- Job: the last swinging link of a welding robot's wrist. It carries the tool flange and the bevel pair that turns it.
- Datum: the point where the bend axis (across) and turn axis (forward) cross.
- Tool flange: two 25 × 42 × 9 bearings, backs 24 and 55 ahead; a 30 × 42 × 7 seal in front. The flange's disc starts 73 ahead. A spacer between the bearings has M4 threads above and below, 44 ahead.
- Bevel wheel, 37.1 across, 1 to 23 ahead. Its pinion, 26.4 across, comes from the left, in a 30 mm bearing that starts 20 out.
- Left: a stub with a 45 mm spigot ending 23 out; three M3 screws on a 37.5 circle.
- Right: a wheel's 30 mm journal ending 23 out; three M5 screws and a 5 mm dowel at radius 10, the dowel forward.
- Swings ±115° in a fork 52 wide; 30 N m peak; grease inside.
- Zero marks, level with the datum: the fork has one on the front of its left cheek, 48 ahead, and the flange's disc one on the left of its rim, 77 ahead. This part needs a mark beside each.
- 1,000 a year.

Everything inside is round and opens to the front, left or right, so the body is cast solid in ductile iron and bored from those three sides. No core is needed.

Outside it is a 52 mm barrel, 50 wide, which leaves 1 mm to each cheek of the fork, with a 49 mm nose that ends 72 ahead. One 42 mm bore takes both flange bearings, the spacer and the seal, and leaves a 3.5 mm wall. Behind it the bore steps to 38 and 29 to clear the bevel wheel.

The three M5 threads for the right-hand wheel lie behind the axis, where the front bores leave solid metal. The dowel lies forward. If it alone took the peak torque, it would carry 30 / 0.010 = 3,000 N, or 153 MPa in shear. Two plugged M6 ports, above and below, let fresh grease in and old grease out.

The part in CadQuery (millimetres):

```python
"""Tilt body."""

import math
import cadquery as cq

LEAD_IN, PIN_LEAD_IN = 0.5, 0.3  # chamfer at seats and shaft ends, and at pin holes
PLAY = 0.04
DRILL_POINT = 140
PITCH = {3: 0.5, 5: 0.8, 6: 1}
HEAD_SUNK = 0.3  # a countersunk head under the face
X, Y, Z = cq.Vector(1, 0, 0), cq.Vector(0, 1, 0), cq.Vector(0, 0, 1)


def cutters(points, out, at):
    """Turns (radius, z) points into a cutter for each mouth in at; out is the way the mouths face."""
    cutter = cq.Workplane("XZ").polyline(points).close().revolve(360, (0, 0), (0, 1)).val()
    turn = cq.Location((0, 0, 0), (0, 0, 1), 37)
    return [cutter.moved(cq.Location(cq.Plane(origin=p, normal=out)) * turn) for p in at]


def point_length(r):
    return r / math.tan(math.radians(DRILL_POINT / 2))


def chamfered(d, depth, mouth, out, at):
    r = d / 2
    return cutters([(0, 0), (r + mouth, 0), (r, -mouth), (r, -depth), (0, -depth)], out, at)


def tapped(d, depth, out, at, through=False):
    if through:
        return sunk(d, depth, out, at)
    r, core, deep = d / 2, (d - PITCH[d]) / 2, depth + 3 * PITCH[d]
    return cutters([(0, 0), (r, 0), (r, -depth), (core, -depth), (core, -deep), (0, -deep - point_length(core))], out, at)


def drilled(d, depth, out, at):
    r = d / 2
    return cutters([(0, 0), (r, 0), (r, -depth), (0, -depth - point_length(r))], out, at)


def reamed(d, depth, out, at):
    return chamfered(d, depth, PIN_LEAD_IN, out, at)


def bored(d, depth, out, at):
    """An H7 seat with a flat floor and a lead-in."""
    return chamfered(d, depth, LEAD_IN, out, at)


def sunk(d, depth, out, at):
    """A counterbore, spot face or free opening."""
    return cutters([(0, 0), (d / 2, 0), (d / 2, -depth), (0, -depth)], out, at)


def countersunk(screw, depth, out, at):
    """A clearance hole for an ISO 10642 screw."""
    d = screw + 0.5
    sink_diameter = round(2.24 * screw + 2 * HEAD_SUNK, 2)
    return chamfered(d, depth, (sink_diameter - d) / 2, out, at)


def zero_mark(out, at):
    """One of two marks that stand in line when an axis is at zero"""
    return drilled(3, 1.5, out, [at])


def polar(r, angle):
    return r * math.cos(math.radians(angle)), r * math.sin(math.radians(angle))


def bolt_circle(d, count, start=0):
    return [polar(d / 2, start + 360 * k / count) for k in range(count)]


def at_y(y, points):
    return [(x, y, z) for x, z in points]


WRIST_D = 94
WRIST_R = WRIST_D / 2
TILT_HALF, TILT_R, TILT_NOSE_D, TILT_NOSE = 25, 26, 49, 72
FLANGE_BEARINGS = (24, 55)
SPACER_X = 44
BEND_SCREWS, BEND_DOWEL = [polar(10, a) for a in (120, 180, 240)], [polar(10, 0)]
TRUNNION_FOOT = TILT_HALF - 2
TRUNNION_D = 45
TRUNNION_SCREWS = bolt_circle(37.5, 3, 60)
PINION_SEAT_D = 30  # outside of a 3200 bearing
PINION_SEAT = 20  # where the flange pinion's bearing begins
TILT_BODY_HOLES = [
    bored(42, TILT_NOSE - FLANGE_BEARINGS[0], X, [(TILT_NOSE, 0, 0)]),
    sunk(38, FLANGE_BEARINGS[0] - 6, X, [(FLANGE_BEARINGS[0], 0, 0)]),
    sunk(29, 5, X, [(6, 0, 0)]),
    bored(TRUNNION_D + PLAY / 2, TILT_HALF - TRUNNION_FOOT, Y, [(0, TILT_HALF, 0)]),
    sunk(PINION_SEAT_D + 0.2, TRUNNION_FOOT - PINION_SEAT, Y, [(0, TRUNNION_FOOT, 0)]),
    sunk(28, 11, Y, [(0, PINION_SEAT, 0)]),
    tapped(3, 8.2, Y, at_y(TRUNNION_FOOT, TRUNNION_SCREWS)),
    *(zero_mark(Y, (x, TILT_NOSE_D / 2, 0)) for x in (WRIST_R + 6, TILT_NOSE - 4)),
    bored(30, 2, -Y, [(0, -TILT_HALF, 0)]),
    tapped(5, 11, -Y, at_y(2 - TILT_HALF, BEND_SCREWS)),
    reamed(5, 5, -Y, at_y(2 - TILT_HALF, BEND_DOWEL)),
    *(countersunk(4, 5, Z * side, [(SPACER_X, 0, side * TILT_NOSE_D / 2)]) for side in (1, -1)),
]
TILT_PORTS = [tapped(6, 6.5, Z * side, [(17, 0, side * TILT_NOSE_D / 2)], True) for side in (1, -1)]  # for grease, in above and out below; set screws plug them


def tilt_body_casting():
    nose = cq.Workplane("YZ").circle(TILT_NOSE_D / 2).extrude(TILT_NOSE)
    return (
        cq.Workplane("XZ")
        .cylinder(2 * TILT_HALF, TILT_R)
        .rotate((0, 0, 0), (0, 1, 0), 180)
        .union(nose)
    )


def make_tilt_body():
    body = tilt_body_casting()
    for holes in TILT_BODY_HOLES + TILT_PORTS:
        for cutter in holes:
            body = body.cut(cutter)
    return body


result = make_tilt_body()
```
